A delivery robot's 5.5 kg battery is lowered into its frame from above. Design the piece that holds the foot of the pack, so that it cannot slide when the robot brakes at 6 m/s².

Take the pack's centre as origin. Its foot is 164 × 112 mm. It rests on two foam pads, each 24 × 100 mm, centred at x ±66 and squeezed to 4 mm; a strap, which is not your concern, holds it down. Underneath is a flat steel plate with M4 threads at (±46, ±40). The frame's side walls stand 186 mm apart in x.

The technician drops the pack in by its handle and cannot see the foot. An opening in a tray, 144 mm above the plate, guides the pack with 1 mm of play all round, and the foot's lower edges are bevelled 2 mm. Indoor use; 1,000 a year.

Braking puts 5.5 × 6 = 33 N on one side of the pack, so a light pan is enough. I cut it from 1.5 mm DC01, bend up four sides and zinc plate it. The corners stay open, which needs no welding and no drawing die.

Inside, the pan is 166 × 114 mm: 1 mm of play all round for a pack lowered blind. With the pack's 2 mm bevel, a foot that comes down up to 3 mm off centre still finds its way in. The sides are 22 mm high. With the floor and squeezed pads below it, the pack still sits 16.5 mm deep. If the braking force bears on the top edge of a long side, the bend sees 33 × 19 / 59 mm³ = 11 MPa.

Four 4.5 mm holes match the threads below. They lie inboard of the pads, and a button head, 2.2 mm high, stays under the pack. Outside, the pan is 169 mm long and clears the frame's walls by 8.5 mm a side.

CAD program (FreeCAD, mm):

```python
"""Battery cradle. A pan with open corners that holds the foot of the pack.

The origin lies under the pack's centre, on the pan's underside. BATTERY_Y is the pack's place in the robot; it is taken off again where the holes are cut.
"""

import math

import FreeCAD as App
import Part
from FreeCAD import Vector

SIDES = (-1, 1)
CLEAR = {2: 2.4, 3: 3.4, 4: 4.5, 5: 5.5, 6: 6.6}


def corners(x, y, about=(0, 0)):
    return [(about[0] + s * x, about[1] + e * y) for s in SIDES for e in SIDES]


BATTERY = (164, 112, 175)
BATTERY_Y = -20
BATTERY_PLAY = 1
CRADLE_T, CRADLE_H, CRADLE_HOLES = 1.5, 22, corners(46, 40, (0, BATTERY_Y))


def bent(reach, height, thick, half):
    """A strip bent to a U, its walls' middles at x = -reach and reach, from y = -half to half; the inner radius is one thickness."""
    outer, inner = reach + thick / 2, reach - thick / 2
    bend = inner - thick  # the bends' centres lie at this x
    z = 2 * thick  # and at this height

    def point(x, z):
        return Vector(x, -half, z)

    def line(a, b):
        return Part.LineSegment(point(*a), point(*b)).toShape()

    def arc(side, radius):
        d = radius * math.sqrt(0.5)
        return Part.Arc(
            point(side * (bend + radius), z),
            point(side * (bend + d), z - d),
            point(side * bend, z - radius),
        ).toShape()

    section = Part.Wire([
        line((-outer, height), (-outer, z)),
        arc(-1, 2 * thick),
        line((-bend, 0), (bend, 0)),
        arc(1, 2 * thick),
        line((outer, z), (outer, height)),
        line((outer, height), (inner, height)),
        line((inner, height), (inner, z)),
        arc(1, thick),
        line((bend, thick), (-bend, thick)),
        arc(-1, thick),
        line((-inner, z), (-inner, height)),
        line((-inner, height), (-outer, height)),
    ])
    return Part.Face(section).extrude(Vector(0, 2 * half, 0))


t = CRADLE_T
x, y = (v / 2 + BATTERY_PLAY + t / 2 for v in BATTERY[:2])
across = bent(x, CRADLE_H, t, y - 3 * t)
along = bent(y, CRADLE_H, t, x - 3 * t)
along.rotate(Vector(0, 0, 0), Vector(0, 0, 1), 90)
cradle = across.fuse(along).removeSplitter()

holes = [
    Part.makeCylinder(CLEAR[4] / 2, t + 2, Vector(hx, hy - BATTERY_Y, -1))
    for hx, hy in CRADLE_HOLES
]
cradle = cradle.cut(holes)

result = cradle
Part.show(result)
```
